At the rear of a servo motor's shaft, this part turns the plastic slider of an Oldham coupling, which drives the encoder. The shaft ends in a 7.97 mm stub, 5 mm long. In front of it is an 11 mm neck with a flat 4.5 mm from the axis, 2 mm long.

The slider is 28.5 mm across, with a 14 mm hole through its middle that leaves room for a hub; its slot is 3.5 mm deep, takes a tang 7.5 mm wide, and grips it with pads 12 mm from the axis. Two catches on the slider stand 13 mm apart, with hooks 11.8 mm apart that close in front of a hub up to 5.1 mm thick. About 30 N pulls the slider off. The tang must point square to the flat within 3°, for good, as the motor's timing depends on it. Yearly need: 40,000.

The angle matters most, so the part finds it from the flat without a jig. A dog 1.5 mm long reaches forward beside the flat, its face 4.58 mm from the axis. The 0.08 mm of clearance over the flat's 3.16 mm half width allows about 1.5°, and retaining compound fills it.

The 8 mm bore slides over the stub and is bonded too. A press fit would stretch a sintered hub with only 2.2 mm of wall at its flats; a bond puts no hoop stress in it.

Every outline runs along the axis, so sintered steel comes from the press nearly finished, with a second lower punch for the dog and a sized bore. The tang is 30 mm long, so the pads stay fully on it as the slider moves to and fro. The hub is 5 mm thick and 12.4 mm across its flats, which gives each hook 0.3 mm to hold.

The part in FreeCAD (millimetres):

```python
"""Coupling driver. Slides onto the stub and is bonded there, so its hub bears no hoop stress; the dog indexes and drives it."""

import FreeCAD as App
import Part
from FreeCAD import Vector

STUB_D = 8
FLAT_Y = 4.5
TANG_L, TANG_W, DRIVER_HUB_D, DRIVER_FLATS, DRIVER_T = 30, 7.5, 13, 12.4, 5
DOG_X, DOG_END, DOG_H = FLAT_Y + 0.08, 8, 1.5  # passes the shaft's flat as sintered, and is bedded on it in the retaining compound
BORE_CHAMFER = 0.3


def flatted_disc(diameter, width):
    """A disc between two flats along X, from the dog's end face to the top of the driver."""
    height = DOG_H + DRIVER_T
    disc = Part.makeCylinder(diameter / 2, height, Vector(0, 0, -DOG_H))
    disc = disc.rotated(Vector(0, 0, 0), Vector(0, 0, 1), 90)  # keeps the seam clear of the arcs
    slab = Part.makeBox(diameter + 2, width, height, Vector(-diameter / 2 - 1, -width / 2, -DOG_H))
    return disc.common(slab)


driver = flatted_disc(DRIVER_HUB_D, DRIVER_FLATS).fuse(flatted_disc(TANG_L, TANG_W)).removeSplitter()
upright = [e for e in driver.Edges if e.BoundBox.ZLength > DRIVER_T]
driver = driver.makeFillet(0.5, upright)

# Below the driver's underside only the dog remains
x_end = TANG_L / 2 + 1
y_end = DRIVER_HUB_D / 2 + 1
for x0, x1 in ((-x_end, DOG_X), (DOG_END, x_end)):
    driver = driver.cut(Part.makeBox(x1 - x0, 2 * y_end, DOG_H + 1, Vector(x0, -y_end, -DOG_H - 1)))

# Bore, chamfered at both ends
bore_r = STUB_D / 2
driver = driver.cut(Part.makeCylinder(bore_r, DRIVER_T))
driver = driver.cut(Part.makeCone(bore_r + BORE_CHAMFER, bore_r, BORE_CHAMFER))
driver = driver.cut(Part.makeCone(bore_r, bore_r + BORE_CHAMFER, BORE_CHAMFER, Vector(0, 0, DRIVER_T - BORE_CHAMFER)))

result = driver
Part.show(result)
```
